- One face of a tracked robot's outer side panel, glued to a 4 mm plywood core. The core copies its outline and holds all close fits.
- Positions are y/z in mm, from drive end and floor.
- M4 bolts: 7/156, 7/135, 161/135, 161/100, 373/153, 373/88, 543/161, 543/146, 146/156, 94.1/149.6, 65.9/121.4.
- Fan at 216/131: M4 bolts on a 50 mm square, air through the middle.
- 24 mm spigot 80/135.5; 9 mm bushes 122/51.2, 255/51.2; 6 mm pin 499/58.2; 4 mm pins 7/145, 161/145.
- A 6 mm axle slides from y 470 to 487 at z 51.2.
- Square bars cross ahead of a line that falls from 263/175, leaning 8° rearward: 10 mm bar at its top, 12 mm bar 128 to 140 mm down.
- A lifting strap passes near the tail.
- The track lifts the panel over obstacles only from y 70 to 530.
- Wheel load: 182 N, 41 mm outboard.
- Four a year.

The core locates everything, so this face only has to add stiffness and stay out of the fits. I use 0.5 mm 5052-H32. Two such faces make the panel about nine times as stiff as 4 mm plywood alone, taking 70 GPa against 8 GPa.

Laser cutting gives outline and holes in one flat blank, which serves both faces of the core. Over spigot, bushes and pins the holes are 0.5 mm larger than the part, so the metal never fights the wood for position. The axle slot is 6.3 mm wide.

The lower edge lies at z = 36. It rises at 45° toward the drive end and at 60° toward the tail, where the panel reaches past the track and would otherwise strike obstacles first. The bar notches have 0.4 mm play and round corner reliefs, so square tubes seat fully. The fan breathes through a 42 mm hole, and a 28 mm hole at 510/152 takes the strap. A bare 0.5 mm metal edge there would saw into a loaded strap. So the hole's edge is smoothed after cutting, and the hole in the glued panel is lined with a rubber grommet for a 28 mm hole and a 5 mm panel. The strap also runs through the inner panel of the side box, and I ask that panel's designer to smooth and line its 28 mm hole in the same way. Nobody lifts the robot by the strap until all four grommets are in, two in each side box.

The model, in FreeCAD:

```python
"""Outer skin, drawn flat: the panel's y runs along x here, its z along y, and the thickness along z."""

import math
import FreeCAD as App
import Part
from FreeCAD import Vector

SKIN = 0.5
BLOCK_D = 14
LENGTH, TOP, DECK, KEEL = 550, 175, 165, 36  # the plates step down from TOP to DECK over the gear bay
STEP_Y = 168
CHIN_Y, CHIN_Z = 17, 125  # from here the lower edge falls at 45 degrees
TAIL_Y, TAIL_ANGLE = 506, 60  # and here it rises again
MOTOR_PLATE_Z = 85
CUTTER_R = 1.6  # inside corners and notch reliefs of the plates
M4_HOLE = 4.5
EYE, EYE_D = (510, 152), 28  # carrying hole through each side box; its edge is smoothed, and a rubber grommet lines it
SKIN_PLAY = 0.5
BLOCKS = {
    "End block": (BLOCK_D / 2, DECK, DECK - CHIN_Z, (9, 30)),
    "Bay block": (STEP_Y - BLOCK_D / 2, DECK, DECK - MOTOR_PLATE_Z, (30, 65)),
    "Middle block": (373, TOP, 105, (22, 87)),
    "Tail block": (LENGTH - BLOCK_D / 2, TOP, 50, (14, 29)),
}
GEAR_BAY_BLOCKS = ("End block", "Bay block")
LOCATING_PIN_D, LOCATING_PIN_DOWN = 4, 20  # through each stack of these blocks and all three plates
STUD = (146, 156)  # spare fixing stud in the outer plate
BAR = 12
TOP_BAR = 10
BULKHEAD_Y, BULKHEAD_H, BULKHEAD_LEAN = 263, 140, 8  # it leans to clear the middle axle
NOTCH_PLAY = 0.4
DRIVE_Y = 80
DRIVE_Z = 135.5
HOUSING_BOLT_R = 20
SPIGOT_D = 24
RING_R = 5.5
WIRE = 1.4
RING_LEAN = 26
MAIL = 2 * RING_R * math.sin(math.radians(RING_LEAN)) + WIRE  # thickness of the weave
WHEEL_Y = (122, 255, 476)
TYRE_D = 90
AXLE_Z = TYRE_D / 2 + MAIL
AXLE_HOLE = 6.3
AXLE_SPACER_NECK = 9
TENSION_TRAVEL = (-6, 11)  # forward, the track slips off its drum; backward takes up 21 mm of track
SLIDER_BACK = 7
TENSION_SCREW_UP = 7
ANCHOR_S = 10
ANCHOR_PIN_D = 6
ANCHOR = (WHEEL_Y[-1] + TENSION_TRAVEL[1] + SLIDER_BACK + ANCHOR_S / 2, AXLE_Z + TENSION_SCREW_UP)
FAN = (216, 131)
FAN_PITCH = 50
VENT_D = 42


def polar(r, degrees, centre=(0, 0)):
    return centre[0] + r * math.cos(math.radians(degrees)), centre[1] + r * math.sin(math.radians(degrees))


def along(seat, distance, left=0):
    point, way = seat
    return polar(left, way + 90, polar(distance, way, point))


BULKHEAD_SEAT = ((BULKHEAD_Y, TOP), BULKHEAD_LEAN - 90)


def block_bolts(*names):
    return [(BLOCKS[n][0], BLOCKS[n][1] - down) for n in names for down in BLOCKS[n][3]]


LOCATING_PINS = [(BLOCKS[name][0], BLOCKS[name][1] - LOCATING_PIN_DOWN) for name in GEAR_BAY_BLOCKS]


def housing_bolts(turn):
    return [polar(HOUSING_BOLT_R, turn + a, (DRIVE_Y, DRIVE_Z)) for a in (45, 225)]


def grid(centre, dx, dy):
    return [(centre[0] + i * dx / 2, centre[1] + j * dy / 2) for i in (-1, 1) for j in (-1, 1)]


def notch(distance, size):
    """The two inner corners of a bar's notch, that at the bulkhead first."""
    return [along(BULKHEAD_SEAT, distance, NOTCH_PLAY), along(BULKHEAD_SEAT, distance, -size - NOTCH_PLAY)]


def disc(y, z, d):
    return Part.Face(Part.Wire([Part.makeCircle(d / 2, Vector(y, z, 0))]))


def slot(start, end, z, d):
    r = d / 2
    return Part.Face(Part.Wire([
        Part.LineSegment(Vector(start, z - r, 0), Vector(end, z - r, 0)).toShape(),
        Part.Arc(Vector(end, z - r, 0), Vector(end + r, z, 0), Vector(end, z + r, 0)).toShape(),
        Part.LineSegment(Vector(end, z + r, 0), Vector(start, z + r, 0)).toShape(),
        Part.Arc(Vector(start, z + r, 0), Vector(start - r, z, 0), Vector(start, z - r, 0)).toShape(),
    ]))


def long_profile(play, holes):
    """Side view of a long plate, with the holes that inner and outer plate share and these others (y, z, d). Its seats have this play."""
    lean = math.tan(math.radians(BULKHEAD_LEAN))
    upper, lower = notch(TOP_BAR + NOTCH_PLAY, TOP_BAR), notch(BULKHEAD_H - BAR - NOTCH_PLAY, BAR)
    mouth = lambda corner, z: (corner[0] + (corner[1] - z) * lean, z)
    tail_z = KEEL + (LENGTH - TAIL_Y) * math.tan(math.radians(TAIL_ANGLE))
    points = [(STEP_Y - CUTTER_R, DECK), (0, DECK), (0, CHIN_Z), (CHIN_Y, CHIN_Z), (CHIN_Y + CHIN_Z - KEEL, KEEL),
              mouth(lower[1], KEEL), lower[1], lower[0], mouth(lower[0], KEEL), (TAIL_Y, KEEL), (LENGTH, tail_z), (LENGTH, TOP),
              mouth(upper[0], TOP), upper[0], upper[1], mouth(upper[1], TOP), (STEP_Y, TOP), (STEP_Y, DECK + CUTTER_R)]
    points = [Vector(y, z, 0) for y, z in points]
    middle = polar(CUTTER_R, -45, (STEP_Y - CUTTER_R, DECK + CUTTER_R))
    step_fillet = Part.Arc(points[-1], Vector(*middle, 0), points[0]).toShape()
    outline = Part.Wire(Part.makePolygon(points).Edges + [step_fillet])

    # each relief circle starts inside the notch, so that its arc in the plate stays whole
    cuts = [disc(y, z, 2 * CUTTER_R).rotated(Vector(y, z, 0), Vector(0, 0, 1), BULKHEAD_LEAN + turn)
            for (y, z), turn in zip(upper + lower, (135, 45, 225, 315))]
    cuts.append(slot(WHEEL_Y[-1] + TENSION_TRAVEL[0], WHEEL_Y[-1] + TENSION_TRAVEL[1], AXLE_Z, AXLE_HOLE))
    shared = [(*at, M4_HOLE) for at in block_bolts(*BLOCKS) + grid(FAN, FAN_PITCH, FAN_PITCH)]
    shared += [(*FAN, VENT_D), (*EYE, EYE_D), (DRIVE_Y, DRIVE_Z, SPIGOT_D + play), (*ANCHOR, ANCHOR_PIN_D + play)]
    shared += [(y, AXLE_Z, AXLE_SPACER_NECK + play) for y in WHEEL_Y[:-1]] + [(*at, LOCATING_PIN_D + play) for at in LOCATING_PINS]
    cuts += [disc(y, z, d) for y, z, d in shared + holes]
    return Part.Face(outline).cut(cuts).Faces[0]


def outer_profile(play):
    return long_profile(play, [(*at, M4_HOLE) for at in housing_bolts(0) + [STUD]])


profile = outer_profile(SKIN_PLAY)
thickness = SKIN

result = profile.extrude(Vector(0, 0, thickness))
Part.show(result)
```
